- Holds a motor and the lower end of a worm in a robot digit. 900 a year.
- Datum: worm axis and the floor of the carrier's seat (height 0), a pocket 1 mm deep.
- Motor: 16 mm can, face up at 4.9, axis 11 in front of the worm's; pilot 6 × 1, two M2 threads 12 apart, across the digit.
- Its pinion, 9.5 across, and the worm's gear, 14.5 across, start at 7.8; the pinion ends at 10.6.
- Worm: 3 mm journal, needing a bush 4.5 outside; an 8 mm thrust bearing stands at 7.2 and pushes down with 200 N.
- The digit's base, 21.4 wide outside, fits over this part and is located by it. Its two screws run down to the carrier 7.9 to each side, 4.7 in front.
- Crank ends dip to 6.9, 18.9 in front, within 5.3 of the middle. Keep the pinion's grease from them.

This block sets the gears' centre distance, so motor and worm bush sit in one piece, milled from 6061-T6 and anodised. It is 18 × 28.7 × 7.5 mm with 3.2 mm corners; the curved wall on top makes it 10.65 mm high in all. Sunk 1 mm into the carrier and fitting the base with 0.03 mm of play, it lines up both.

The can goes up into a 16.2 mm bore against a plate 2.6 mm thick. The motor's screws are countersunk there, because the pinion turns over their heads. Two M2.5 screws in counterbores behind the worm hold the block down.

The thrust bearing lies in a recess 0.3 mm deep. Its 200 N on a ring 4.9 to 8 mm across, 31 mm², press with about 6 MPa.

In front, a pocket 0.9 mm deep lets the crank ends pass. A curved wall 0.9 mm thick stands between pocket and pinion, 0.2 mm off the teeth, and holds back the grease. Slots open to the sides let the base's screws by.

The part in FreeCAD (millimetres):

```python
"""Motor mount. The origin lies on the cranks' axis, 12.5 in front of the worm's axis and 19 above the floor of the carrier's seat; Y points to the back, Z up."""

import FreeCAD as App
import Part
from FreeCAD import Vector
from math import radians, sin

CRANK_RANGE = 130  # degrees from the open digit to the shut one, where the crank ends are lowest
CRANK_ARM = 11.8
CRANK_ANGLE = 107
LONG_LINK_EYE = 2.2
LEAD_IN = 0.5
MOTOR_D = 16
MOTOR_PILOT = 6
MOTOR_SCREWS = 12
SPUR_MODULE = 0.5
PINION_TEETH = 17
GEAR_TEETH = 27
WORM_MODULE = 0.5
WORM_D = 10
WHEEL_TEETH = 30
WHEEL_PITCH = WORM_MODULE * WHEEL_TEETH / 2
WORM_Y = WORM_D / 2 + WHEEL_PITCH
MOTOR_Y = WORM_Y - SPUR_MODULE * (PINION_TEETH + GEAR_TEETH) / 2
MOTOR_Z = -14.1
THRUST_D = 8
WRAPPED_BUSH_D = 4.5
THRUST_SEAT, BUSH_MOUTH = THRUST_D + 0.1, WRAPPED_BUSH_D + 0.4
BASE_FOOT = -18
MOUNT_X, MOUNT_FRONT, MOUNT_BACK, MOUNT_TOP, MOUNT_SUNK, MOUNT_CORNER = 9, -7.7, 21, -11.5, 1, 3.2
CRANK_FLOOR = round(CRANK_ARM * sin(radians(CRANK_ANGLE + CRANK_RANGE)) - LONG_LINK_EYE - 0.3, 1)
PIT_X = 4.5
PIT_BACK = -4.5
PIT_CORNER = 1.55
BAFFLE_IN, BAFFLE_OUT, BAFFLE_END, BAFFLE_TOP = 4.95, 5.85, -1, -8.35  # a wall of the mount that shuts the pinion off from the pit
THRUST_Z = MOUNT_TOP - 0.3
MOUNT_SCREWS = (5.8, 16.5)
BASE_SCREWS = (7.9, 7.8)
SINK = {2: 4.5}  # for countersunk heads
MOUNT_FOOT = BASE_FOOT - MOUNT_SUNK


def panel(x0, x1, y0, y1, radius, start, end):
    """An upright block with rounded corners."""
    block = Part.makeBox(x1 - x0, y1 - y0, end - start, Vector(x0, y0, start))
    return block.makeFillet(radius, [e for e in block.Edges if e.BoundBox.ZLength > 0.01])


def disc(centre, radius, start, end):
    return Part.makeCylinder(radius, end - start, Vector(centre[0], centre[1], start))


def countersink(centre, d, sink, top):
    """A 90 degree countersink that narrows from sink to d."""
    depth = (sink - d) / 2
    return Part.makeCone(d / 2, sink / 2, depth, Vector(centre[0], centre[1], top - depth))


motor_axis, worm_axis, (screw_x, screw_y) = (0, MOTOR_Y), (0, WORM_Y), BASE_SCREWS

mount = panel(-MOUNT_X, MOUNT_X, MOUNT_FRONT, MOUNT_BACK, MOUNT_CORNER, MOUNT_FOOT, MOUNT_TOP)
mount = mount.makeChamfer(LEAD_IN, [e for e in mount.Edges if e.BoundBox.ZLength < 0.01])

baffle = disc(motor_axis, BAFFLE_OUT, MOUNT_TOP, BAFFLE_TOP).cut(disc(motor_axis, BAFFLE_IN, MOUNT_TOP, BAFFLE_TOP))
baffle = baffle.common(Part.makeBox(2 * MOUNT_X, BAFFLE_END - MOUNT_FRONT, BAFFLE_TOP - MOUNT_TOP, Vector(-MOUNT_X, MOUNT_FRONT, MOUNT_TOP)))
mount = mount.fuse(baffle).removeSplitter()

mount = mount.cut(disc(motor_axis, MOTOR_D / 2 + 0.1, MOUNT_FOOT, MOTOR_Z))
mount = mount.cut(disc(worm_axis, 3.5, MOUNT_FOOT, MOTOR_Z))
mount = mount.cut(disc(worm_axis, THRUST_SEAT / 2, THRUST_Z, MOUNT_TOP))
mount = mount.cut(panel(-PIT_X - PIT_CORNER, PIT_X + PIT_CORNER, MOUNT_FRONT - 3, PIT_BACK, PIT_CORNER, CRANK_FLOOR, MOUNT_TOP))  # way for the cranks' ends

for side in (-1, 1):  # ways for the base's screws
    x, end = side * (screw_x + 0.4), side * (MOUNT_X + 1)
    front, back = Vector(x, screw_y - 1.6, MOUNT_FOOT), Vector(x, screw_y + 1.6, MOUNT_FOOT)
    front_end, back_end = Vector(end, screw_y - 1.6, MOUNT_FOOT), Vector(end, screw_y + 1.6, MOUNT_FOOT)
    way = Part.Wire([
        Part.LineSegment(front_end, front).toShape(),
        Part.Arc(front, Vector(x - side * 1.6, screw_y, MOUNT_FOOT), back).toShape(),
        Part.LineSegment(back, back_end).toShape(),
        Part.LineSegment(back_end, front_end).toShape(),
    ])
    mount = mount.cut(Part.Face(way).extrude(Vector(0, 0, MOUNT_TOP - MOUNT_FOOT)))

mount = mount.cut(disc(worm_axis, WRAPPED_BUSH_D / 2, MOTOR_Z, THRUST_Z))
mount = mount.cut(countersink(worm_axis, WRAPPED_BUSH_D, BUSH_MOUTH, THRUST_Z))
mount = mount.cut(disc(motor_axis, (MOTOR_PILOT + 0.05) / 2, MOTOR_Z, MOUNT_TOP))
for side in (-1, 1):
    motor_screw = (side * MOTOR_SCREWS / 2, MOTOR_Y)
    mount = mount.cut(disc(motor_screw, 2.2 / 2, MOTOR_Z, MOUNT_TOP))
    mount = mount.cut(countersink(motor_screw, 2.2, SINK[2], MOUNT_TOP))
    mount_screw = (side * MOUNT_SCREWS[0], MOUNT_SCREWS[1])
    mount = mount.cut(disc(mount_screw, 2.7 / 2, MOUNT_FOOT, MOUNT_TOP))
    mount = mount.cut(disc(mount_screw, 4.8 / 2, MOUNT_TOP - 3.2, MOUNT_TOP))

result = mount.removeSplitter()
Part.show(result)
```
